- A short strut in the toggle of a hand rivet tool. It swings on a screw in the body and carries the lever's moving pin.
- Datum: the screw's axis. The shank is 7 mm thick.
- The lever's pin is 5 mm thick and 11 mm from the datum.
- Load: 6.9 kN in compression, with a swing of 34° at each squeeze.
- Room: the body's slot is 12.4 mm wide at its floor, 6.9 mm ahead of the datum, and the lever's ears are 13 mm apart. The rod's underside comes within 5.6 mm of the lever pin's centre.
- Both joints turn under grease and must stay free after any heat treatment.
- Quantity: 20,000 a year.

Compression on a short, flat-sided shape suits sintered steel. One outline is pressed to the full 12 mm thickness, the eyes are reamed, and the link is hardened against wear.

Filling the slot's width keeps the pressures low. The 5 mm pin bears at 6,900 / (5 × 12) = 115 MPa, and the 7 mm waist sees 82 MPa.

The large eye has a 5.5 mm radius, which clears the slot's floor. The small one has 4.1 mm and passes 1.5 mm under the rod. The walls round the holes are 1.9 and 1.55 mm, thick enough to fill evenly with powder. Corners of 2 mm radius blend the waist into both eyes. The holes are 7.2 and 5.1 mm, so there is play left if hardening moves them slightly.

The model, in FreeCAD:

```python
"""Link."""

import math

import FreeCAD as App
import Part
from FreeCAD import Vector

LINK_LENGTH = 11
LINK_WIDTH = 12
LINK_EYES = (5.5, 4.1)
LINK_WAIST = 7
LINK_HOLE = 7.2
PIN_HOLE = 5.1

# where the waist meets the two eyes
r1, r2 = LINK_EYES
y = LINK_WAIST / 2
x1 = math.sqrt(r1**2 - y**2)
x2 = LINK_LENGTH - math.sqrt(r2**2 - y**2)

z = -LINK_WIDTH / 2
outline = Part.Wire([
    Part.Arc(Vector(x1, y, z), Vector(-r1, 0, z), Vector(x1, -y, z)).toShape(),
    Part.makeLine(Vector(x1, -y, z), Vector(x2, -y, z)),
    Part.Arc(Vector(x2, -y, z), Vector(LINK_LENGTH + r2, 0, z), Vector(x2, y, z)).toShape(),
    Part.makeLine(Vector(x2, y, z), Vector(x1, y, z)),
])
link = Part.Face(outline).extrude(Vector(0, 0, LINK_WIDTH))

upright = [e for e in link.Edges if e.BoundBox.ZLength > LINK_WIDTH / 2]
link = link.makeFillet(2, upright)

link = link.cut(Part.makeCylinder(LINK_HOLE / 2, LINK_WIDTH, Vector(0, 0, z)))
link = link.cut(Part.makeCylinder(PIN_HOLE / 2, LINK_WIDTH, Vector(LINK_LENGTH, 0, z)))

result = link
Part.show(result)
```
